- The part joins an upright, which carries one side of a tilting fan duct, to the deck of a firefighting robot.
- Datum: centre of the foot; x along the robot, y outward.
- Upright: 20 mm steel plate standing on the foot, from x −72 to +68 and y −30 to −10. Its outer rib, 10 mm thick, runs from y −10 to +50 at x = 0.
- Below: a 3 mm deck sheet on a 12 mm steel frame, tapped M12 at x ±70, y ±48.
- Flat room on the deck: 240 × 150 mm, with raised treads around it.
- Worst load, with the duct driven up against an obstacle from its lowest position: 11 kN of lift together with 7.8 kN m fore and aft.
- Outdoors, wet and hot.
- 60 needed a year.

Lift and moment together pull hardest on the two front bolts: 7.8 kN m / 0.14 m plus 11 kN / 2 makes 61 kN on the pair. The middle of the upright's plate lies 28 mm from the inner bolt and 68 mm from the outer, so the inner one takes 68/96 of that, 43 kN, and the outer one 18 kN. An M12 of grade 8.8 has a proof load of about 50 kN, so four are enough, but the inner front bolt has little in hand.

The inner bolts stand 18 mm from the upright's face. There 43 kN bends a strip of plate about 70 mm wide; at 15 mm thickness that gives 295 MPa, about 83% of the yield of S355. The outer bolts stand 58 mm from the upright's other face, where 18 kN bends a strip about 100 mm wide; that gives 280 MPa.

The plate is cut by laser with its four 13.5 mm holes, then welded under upright and rib. At 226 × 138 mm it carries the whole foot of both, leaves room for the welds, and stays on the flat part of the deck. The corners are rounded to 10 mm.

CAD program (CadQuery, mm):

```python
"""Upright foot."""

import cadquery as cq

CLEAR = {3: 3.4, 4: 4.5, 5: 5.5, 6: 6.6, 8: 9, 10: 11, 12: 13.5, 16: 18, 20: 22}  # clearance holes by thread; all but M16's are to ISO 273
UPRIGHT_FOOT_T = 15
UPRIGHT_BOLTS = [(x, y) for x in (-70, 70) for y in (-48, 48)]

foot = (
    cq.Workplane("XY")
    .rect(226, 138)
    .extrude(UPRIGHT_FOOT_T)
    .edges("|Z")
    .fillet(10)
    .cut(
        cq.Workplane("XY")
        .pushPoints(UPRIGHT_BOLTS)
        .circle(CLEAR[12] / 2)
        .extrude(UPRIGHT_FOOT_T)
    )
)

result = foot
```
